An air regulator has to ride on the side of a swinging lift cylinder. Heights are from the cylinder's lower pin, widths from its centre line.

The cylinder's end cap offers a flat face from 44 to 88 mm high, with two M6 threads, 14 deep, at ±22 and height 72. Above the cap the barrel lies 8.5 mm behind that face, and nothing can be reached there with a spanner.

The regulator weighs 0.75 kg. Its body is 66 mm wide and deep and stands from 125 to 215 mm high. Two M6 × 75 screws pass through it from the front at ±22 and height 160. Hoses tug at it as the cylinder swings. Dry workshop air, 120 a year.

One flat plate joins the two hole patterns, so it needs no bend: laser-cut S235, 70 × 125 mm, blackened against rust.

It is 8 mm thick because the upper holes are threaded in the plate itself. The regulator's screws come from the front, and nuts behind could not be reached. A 75 mm screw through the 66 mm body leaves 9 mm, so it fills the thread and stands out by 1 mm, well short of the barrel 8.5 mm behind.

The lower pair are 6.6 mm clearance holes for screws into the cap. The plate runs from 53.5 to 178.5 mm high, 18.5 mm beyond each pair, and at 70 mm it backs the regulator's full width.

CAD program (OpenSCAD, mm):

```openscad
// Regulator bracket.

$fn = 96;

CLEAR_6 = 6.6;
BASE_CORNER = 5;

// regulator bracket
MOUNT_W = 70;
MOUNT_H = 125;
MOUNT_T = 8;
MOUNT_SCREW_Y = 22;
MOUNT_LOW = 72;
MOUNT_HIGH = 160;

SIDES = [-1, 1];
MOUNT_LOW_HOLES = [for (s = SIDES) [s * MOUNT_SCREW_Y, MOUNT_LOW]];
MOUNT_HIGH_HOLES = [for (s = SIDES) [s * MOUNT_SCREW_Y, MOUNT_HIGH]];

module rounded_rectangle(w, h, r) {
    offset(r = r)
        square([w - 2 * r, h - 2 * r], center = true);
}

linear_extrude(height = MOUNT_T)
    difference() {
        translate([0, (MOUNT_LOW + MOUNT_HIGH) / 2])
            rounded_rectangle(MOUNT_W, MOUNT_H, BASE_CORNER);
        for (p = MOUNT_LOW_HOLES)
            translate(p)
                circle(d = CLEAR_6);
        for (p = MOUNT_HIGH_HOLES)
            translate(p)
                circle(d = 6);
    }
```
